Please add a stop to a 30 mm shaft that carries pulling forks, so that it cannot slide through its bush. The bush is bronze, with a flange 44 mm across; take the flange's face as zero. The shaft has an 8 mm cross hole at 9.5 mm, made 0.02 mm under size so that it grips the pin, and we stock unhardened 8 mm pins, 45 mm long. Other parts begin at 87 mm.

In work the shaft presses the stop against the bush with 7.1 kN, and with 10.7 kN when the drive starts. It turns by only 90 degrees, and does so unloaded. Some end play is wanted, so that it turns freely. The place is indoors and dusty. One goes into each crane, 12 a year.

A plain ring, pinned through, is enough. A set screw alone would have to hold 10.7 kN by friction; a pin takes it in double shear, at 10.7 kN / (2 × 50 mm²) = 106 MPa. That is too much for the unhardened pins in stock: under a load that comes and goes, handbooks allow them about 60 MPa, and even the 7.1 kN of normal work gives 71 MPa. Fit a hardened pin of the same size instead, 8 × 45 mm to ISO 8734, which may carry about 200 MPa. The ring stays as it is.

The outside is 46 mm. That covers the 45 mm pin, and it gives the pin 7.5 mm of bearing on each side, with a pressure of 10.7 kN / (2 × 8 × 7.5 mm²) = 89 MPa. C45 carries this as delivered. The ring also covers the bush's whole flange.

It is 18 mm long with the hole in the middle, which leaves 5 mm of metal beside the pin. With the shaft's hole at 9.5 mm, the ring's face stands 0.5 mm from the bush, which is its share of the end play.

It is turned and bored from bar, with 0.5 mm chamfers, and the cross hole is reamed.

The model, in CadQuery:

```python
"""Thrust collar. Its face toward the bush is on z = 0, 0.5 mm from the bush's flange; z points away from the bush."""

import cadquery as cq

HOOK_SHAFT_D = 30
COLLAR_D = 46
COLLAR_LONG = 18
PIN_D = 8
EDGE = 0.5

collar = (
    cq.Workplane("XY")
    .circle(COLLAR_D / 2)
    .circle(HOOK_SHAFT_D / 2)
    .extrude(COLLAR_LONG)
    .faces("<Z or >Z")
    .edges()
    .chamfer(EDGE)
)

pin_hole = (
    cq.Workplane("XZ", origin=(0, 0, COLLAR_LONG / 2))
    .circle(PIN_D / 2)
    .extrude(COLLAR_D, both=True)
)

result = collar.cut(pin_hole)
```
